To follow 19 mm black tape, a robot car carries three reflective sensors on a circuit board under its deck. Wanted are the board's outline and mechanical holes, for 500 cars a year. Datum: the board's centre, x toward the tail, seen from above.

- Two pillars with M3 threads hold it from above at (11, ±23).
- The sensors are clipped in from below at x −5.5, one in the middle and one 21 mm to each side. Each is 10.2 mm long in x and 5.8 mm wide.
- Each sensor has two clips for 2.5 mm holes, 3.8 mm apart in y. A peg under 1 mm thick sits 4.65 mm ahead of its centre and 2.45 mm toward +y. A reversed sensor would not work.
- A caster swings as near as x −32, and a battery holder begins at x 29.
- Floor dust; no water.

Three sensors 21 mm apart suit 19 mm tape: when the middle one is over the tape, the outer two look at bare floor. They set the width, and 56 mm leaves 4 mm beyond the outer sensors. In length 29 mm holds the sensors ahead and the pillars behind, well inside the room between caster and cells.

Each sensor gets two 2.5 mm clip holes with 1.3 mm of board between them. A separate 1 mm hole takes the peg. It is off both centre lines, so a sensor turned round doesn't seat, and the mistake shows before soldering.

The pillar holes are 3.4 mm for M3 screws and keep 1.8 mm to the rear edge. Two more holes of that size, at (−9, ±12), are spare. The board is plain 1.6 mm FR4.

CAD program (FreeCAD, mm):

```python
"""Line sensor board."""

import FreeCAD as App
import Part
from FreeCAD import Vector

M3_CLEAR = 3.4
PCB_T = 1.6
SIDES = (-1, 1)  # left, right
LINE_PILLAR = (-44.5, 23)
LINE_L, LINE_W, LINE_X = 29, 56, -55.5
LINE_EYE_X, LINE_EYE_PITCH, LINE_SPARE = -5.5, 21, (-9, 12)
EYE_CLIP_HOLE, EYE_CLIP_PITCH, EYE_PEG_HOLE, EYE_PEG = 2.5, 3.8, 1, (-4.65, -2.45)  # TCRT5000: two clips, and a peg against fitting it reversed


def both(*spots):
    """Each spot and its twin across the centre line."""
    return sorted({(x, s * y) for x, y in spots for s in SIDES})


def hole(x, y, diameter):
    """A drill through the board at x, y."""
    return Part.makeCylinder(diameter / 2, PCB_T + 2, Vector(x, y, -1))


EYE_SPOTS = [(LINE_EYE_X, k * LINE_EYE_PITCH) for k in (-1, 0, 1)]

board = Part.makeBox(LINE_L, LINE_W, PCB_T, Vector(-LINE_L / 2, -LINE_W / 2, 0))
holes = [hole(x, y, M3_CLEAR) for x, y in both((LINE_PILLAR[0] - LINE_X, LINE_PILLAR[1]), LINE_SPARE)]
for x, y in EYE_SPOTS:
    for s in SIDES:
        holes.append(hole(x, y + s * EYE_CLIP_PITCH / 2, EYE_CLIP_HOLE))
    holes.append(hole(x + EYE_PEG[0], y - EYE_PEG[1], EYE_PEG_HOLE))

result = board.cut(holes)
Part.show(result)
```
